The rear of a small aircraft's pod needs a removable fairing round its pusher motor. Sizes are from the firewall's rear face and the propeller axis.

- The pod ends 3 mm ahead of that face. Its outside there is 98 mm wide, from 48 mm below to 53 mm above the axis, with 32 mm corners, upper and lower. Continue it smoothly.
- The firewall's edge lies about 2 mm inside that outline and should centre the fairing.
- The firewall has two pilots for 2.9 mm screws, 38 mm either side of the axis.
- The motor is 42.5 mm across and reaches 48 mm aft. Cooling air comes through the firewall and must get out.
- Propeller blades sweep close behind: end within 55 mm.
- Only air loads and handling act on it.
- 40 a year, used outdoors.

This is a light, doubly curved shell with two fixings, so I sinter it from PA12 with a 0.8 mm wall and paint it. Forty a year wouldn't pay for a mould.

The front 3 mm of skin slips over the firewall's edge and lines the shell up with the pod. Behind it a flange, 5 mm wide and 1.2 mm thick, bears on the firewall's rear face.

The shell tapers and stops 49 mm behind that face, just past the motor and clear of the blades. Its tail is fully open, about 61 mm across, which leaves some 9 mm round the 42.5 mm motor for the air.

Two bosses at 38 mm take the screws. Each keeps 3.5 mm of nylon under the head, and a 6.6 mm bore runs aft from there through the sloping skin. A screwdriver therefore reaches straight in from behind, with the propeller off.

The part in CadQuery (millimetres):

```python
"""Motor cowl. Open at its tail, where the cooling air leaves

x runs across, y aft and z up. The firewall's rear face lies at y = 363, and the propeller axis at x = 0, z = -50.
"""

import cadquery as cq
from math import cos, hypot, radians, sin, sqrt

FAR = 2000  # beyond the aircraft
POD_FRONT = (-155, 80, -120, 88, 38, 32)
POD_AFT = ((208, 74, -120, 92, 38, 32), (260, 70, -117, 68, 36, 32), (310, 60, -109, 37, 34, 32), (360, 49, -98, 3, 32, 32), (413, 31, -81, -19, 30, 30))
POD_WALL = 0.8
RIDGE_Y = POD_AFT[0][0]
FIREWALL_Y = 360
FIREWALL = 6
FLANGE = (5, 1.2)  # ring that bears on the firewall: wide, thick
THRUST_Z = -50
COWL_SCREW_X = 38
COWL_LUG = 3.5
MOUNT_Y = FIREWALL_Y + FIREWALL / 2
CLEAR = {2.2: 2.5, 2.9: 3.2, 3: 3.4, 4: 4.5}


def slab(y0, y1):
    return cq.Workplane(origin=(0, y0, 0)).box(FAR, y1 - y0, FAR, centered=(True, False, True))


def rods(y, d, length):
    """A rod on each cowl screw's axis, from y aft."""
    return (
        cq.Workplane("XZ", origin=(0, y, THRUST_Z))
        .pushPoints([(COWL_SCREW_X, 0), (-COWL_SCREW_X, 0)])
        .circle(d / 2)
        .extrude(-length)
    )


def through(xs, values, x):
    """The value at x of a smooth curve through the given ones that never overshoots them."""
    rates = [(b - a) / (q - p) for a, b, p, q in zip(values, values[1:], xs, xs[1:])]
    slopes = [rates[0], *(2 * p * q / (p + q) if p * q > 0 else 0 for p, q in zip(rates, rates[1:])), rates[-1]]
    k = min(max(sum(q <= x for q in xs) - 1, 0), len(rates) - 1)
    h = xs[k + 1] - xs[k]
    t = (x - xs[k]) / h
    return (1 - t) ** 2 * ((1 + 2 * t) * values[k] + t * h * slopes[k]) + t * t * ((3 - 2 * t) * values[k + 1] + (t - 1) * h * slopes[k + 1])


def rounded_section(y, half, bottom, top, upper, lower):
    """A rectangle across y with rounded corners."""
    arcs = []
    for turn, side, z, r in ((0, 1, top - upper, upper), (90, -1, top - upper, upper), (180, -1, bottom + lower, lower), (270, 1, bottom + lower, lower)):
        arcs.append([cq.Vector(side * (half - r) + r * cos(radians(turn + a)), y, z + r * sin(radians(turn + a))) for a in (0, 45, 90)])

    def corner(a, middle, b):
        chord = (a + b) * 0.5
        tip = chord + (middle - chord) * (1 + sqrt(2))
        return cq.Edge.makeBezier([a, a + (tip - a) * 0.552, b + (tip - b) * 0.552, b])

    return cq.Wire.assembleEdges([e for arc, after in zip(arcs, arcs[1:] + arcs[:1]) for e in (corner(*arc), cq.Edge.makeLine(arc[2], after[0]))])


def pod_row(y, wall=0.0):
    """Half width, belly, top and corner radii of the pod at y; with a wall, of the room inside."""
    rows = (POD_FRONT, POD_AFT[0]) if y <= RIDGE_Y else POD_AFT

    def outer(at):
        return [through([row[0] for row in rows], column, at) for column in list(zip(*rows))[1:]]

    half, bottom, top, upper, lower = outer(y)
    side, under, over = (wall * hypot(1, (b - a) / 0.2) for a, b in list(zip(outer(y - 0.1), outer(y + 0.1)))[:3])
    return half - side, bottom + under, top - over, upper - (side + over) / 2, lower - (side + under) / 2


def pod_aft(wall=0.0):
    ys = [RIDGE_Y + (POD_AFT[-1][0] - RIDGE_Y) * k / 8 for k in range(9)]
    return cq.Workplane(obj=cq.Solid.makeLoft([rounded_section(y, *pod_row(y, wall)) for y in ys]))


def pod_opening(y, inset):
    section = rounded_section(y - 10, *pod_row(y, POD_WALL + inset))
    return cq.Workplane(obj=cq.Solid.extrudeLinear(section, [], cq.Vector(0, 20, 0)))


# The flange whose face at MOUNT_Y bears on the firewall
ring = slab(MOUNT_Y, MOUNT_Y + FLANGE[1]).cut(pod_opening(MOUNT_Y, FLANGE[0]))
bosses = rods(MOUNT_Y, 9, 50)
room = pod_aft(POD_WALL).cut(ring).cut(bosses)

result = (
    pod_aft()
    .intersect(slab(FIREWALL_Y, POD_AFT[-1][0] - 1))
    .cut(room)
    .cut(rods(MOUNT_Y, CLEAR[2.9], 5))
    .cut(rods(MOUNT_Y + COWL_LUG, 6.6, 60))
)
```
